Two half-round doors close the 1,471 mm bore of an exhaust fan's barrel and open downstream by 90°; 4,000 are needed a year, and left and right should be the same piece. From the fan's axis and the plane of the step that the door shuts on: an upright 8 mm rod stands 17 mm to the side and 15 mm downstream, running in flanged bushes of 10 mm outside diameter; the lower bush rests on a spacer whose top is 736.5 mm below the axis; the barrel beyond the step leaves 750.6 mm radius, widening to 754.4 mm at 26 mm downstream, but 748.5 mm at axis level; the upper pivot's screw heads reach down to 742 mm above the axis; three 14 mm magnets sit at 724 mm radius, level and at ±45°; and a spring's M6 eye bolt sits 389 mm out and 45 mm below the axis. The door sees 50 Pa, full sun up to 55 °C and ammonia, and open it may not cross the fan's centre plane.

A flat 2.7 mm plastic sheet spanning 735 mm would bow about 50 mm under 50 Pa, so the door needs depth. I thermoform a tray 26 mm deep in ASA, which stands sun, with three curved and three radial ribs 21 mm high. Their 45° flanks and rounded edges let the hot sheet follow the tool, and the rim has 3° of draft.

The depth has a limit. The rim reaches 11 mm past the rod, and with the rod 17 mm off centre the open door stays 6 mm clear of the middle plane.

Flats at top and bottom carry the bushes. The tip is cut flat at 743 mm. From rod to tip the ASA grows about 2.4 mm between 20 and 55 °C, and 5.5 mm is free. The height grows about 4.9 mm, all of it upward from the lower bush; the rim has 5.8 mm free in the widening barrel, and the top flat over 6 mm under the screw heads.

Two eye-bolt holes, 45 mm above and below the middle, let one door serve either side when turned upside down.

CAD program (build123d, mm):

```python
"""Door."""

from math import radians, tan
from build123d import *

M6_HOLE = 6.6
PIVOT_IN = 748.5
SHEET = 2
HINGE_X = 17
HINGE_Z = 418
SPACER_L = 10
BUSH_D = 10
BUSH_L = 10
BUSH_FLANGE = 15
BUSH_T = 1
DOOR_Z, DOOR_R, DOOR_H, DOOR_T, DOOR_EDGE_X = 403, 747, 26, 2.7, 6
DOOR_DRAFT = 3
DOOR_ROUND = 10
DOOR_CORNER = 12
BUSH_Y = PIVOT_IN - SHEET - SPACER_L - BUSH_T
DOOR_FLAT = BUSH_Y + (DOOR_Z + DOOR_H - HINGE_Z - BUSH_FLANGE / 2) * tan(radians(DOOR_DRAFT))
DOOR_TIP = PIVOT_IN - 5.5  # a flat lets the door grow in the sun where the barrel is narrowest, at axis level
DOOR_ARCS, DOOR_SPOKES = (257, 437, 617), ((0, 40), (45, 132), (-45, 132))  # radii; angle and inner end
DOOR_RIB_W, DOOR_RIB_H, DOOR_RIB_END, DOOR_RIB_FLANK = 62, 21, 716, 45
DOOR_CREST, DOOR_MITRE, DOOR_FOOT = 12, 15, 11  # the ribs' edges are rounded for the hot sheet
DOOR_EYE_X, DOOR_EYE_Y = 389, 45
MAGNET_R = 724
MAGNET_ANGLES = (-45, 0, 45)
MAGNET_HOLE = 3.4
FLIP = Rot(180, 0, 0)


def radial(angle, r, z, side=0):
    """A place on the barrel: x downstream, y clockwise, z outward."""
    return Rot(0, 0, angle) * Plane((side, r, z), x_dir=(0, 0, 1), z_dir=(0, 1, 0)).location


def drilled(blank, holes):
    """holes: the mouth (z out of the work), diameter, depth."""
    with BuildPart() as piece:
        add(blank)
        add([mouth * Pos(0, 0, -depth) * Solid.make_cylinder(d / 2, depth + 1) for mouth, d, depth in holes], mode=Mode.SUBTRACT)
    return piece.part


def door_hollow(inset, depth=DOOR_H):
    """The tray that the door's upstream (inset 0) or downstream face encloses, with its ribs pressed up into it."""
    lean = (depth - DOOR_H) * tan(radians(DOOR_DRAFT)) - inset
    flank = tan(radians(DOOR_RIB_FLANK))
    shift = (DOOR_T - inset) * tan(radians(DOOR_RIB_FLANK / 2)) - 1 / flank  # the ribs start 1 under the face
    half, high = DOOR_RIB_W / 2 - shift, DOOR_RIB_H + 1
    with BuildPart() as ribs:
        with BuildSketch(Plane.XZ):
            with Locations(*[(r, 0) for r in DOOR_ARCS]):
                Trapezoid(2 * half, high, DOOR_RIB_FLANK, align=(Align.CENTER, Align.MIN))
        revolve(axis=Axis.Z)
        with BuildSketch(Plane.XZ):  # their ends slope down before the hinge
            with Locations((DOOR_SPOKES[0][1] + shift, 0)):
                Trapezoid(2 * DOOR_R, 2 * high, DOOR_RIB_FLANK, align=Align.MIN)
        extrude(amount=DOOR_R, both=True, mode=Mode.INTERSECT)
        for angle, start in DOOR_SPOKES:
            with BuildSketch(Plane.XY.rotated((0, 0, angle))):
                with Locations(((start + DOOR_RIB_END) / 2, 0)):
                    Rectangle(DOOR_RIB_END - start - 2 * shift, 2 * half)
            extrude(amount=high, taper=90 - DOOR_RIB_FLANK)
    with BuildPart() as tray:
        with BuildSketch(Plane.XY.offset(depth)) as plan:
            Circle(DOOR_R + lean)
            with Locations((DOOR_EDGE_X - lean, 0)):
                Rectangle(DOOR_TIP - DOOR_EDGE_X + 2 * lean, 2 * (DOOR_FLAT + lean), align=(Align.MIN, Align.CENTER), mode=Mode.INTERSECT)
            fillet(plan.vertices(), DOOR_CORNER + lean)
        with BuildSketch(Plane.XY.offset(inset)):
            add(plan.sketch_local)
            offset(amount=(inset - depth) * tan(radians(DOOR_DRAFT)))
        loft(ruled=True)
        fillet(tray.edges().group_by(Axis.Z)[0], DOOR_ROUND - inset)
        add(Pos(0, 0, inset - 1) * ribs.part, mode=Mode.SUBTRACT)
        fillet([e for e in tray.edges(Select.LAST) if abs(e.bounding_box().size.Z - DOOR_RIB_H) < 0.1 and not e.is_interior], DOOR_MITRE - inset)
        fillet([e for e in tray.edges().filter_by_position(Axis.Z, inset + 5, inset + high) if e.is_interior], DOOR_CREST - DOOR_T + inset)
        floor = tray.faces().group_by(Axis.Z)[0].sort_by(SortBy.AREA)
        fillet([e for e in floor.edges() if e not in floor[-1].outer_wire().edges()], DOOR_FOOT - inset)
    return tray.part


MAGNET_AT = [Rot(0, 0, a) * Pos(MAGNET_R, 0) for a in MAGNET_ANGLES]
DOOR_HOLES = [
    *[(radial(a, DOOR_FLAT, HINGE_Z - DOOR_Z, s * HINGE_X), BUSH_D, BUSH_L) for a, s in ((0, 1), (180, -1))],
    *[(at * FLIP, MAGNET_HOLE, 5) for at in MAGNET_AT],
    *[(Pos(DOOR_EYE_X, s * DOOR_EYE_Y) * FLIP, M6_HOLE, 5) for s in (-1, 1)],  # one for each hand
]

with BuildPart() as door:
    add(door_hollow(0))
    add(door_hollow(DOOR_T), mode=Mode.SUBTRACT)

result = drilled(door.part, DOOR_HOLES)
```
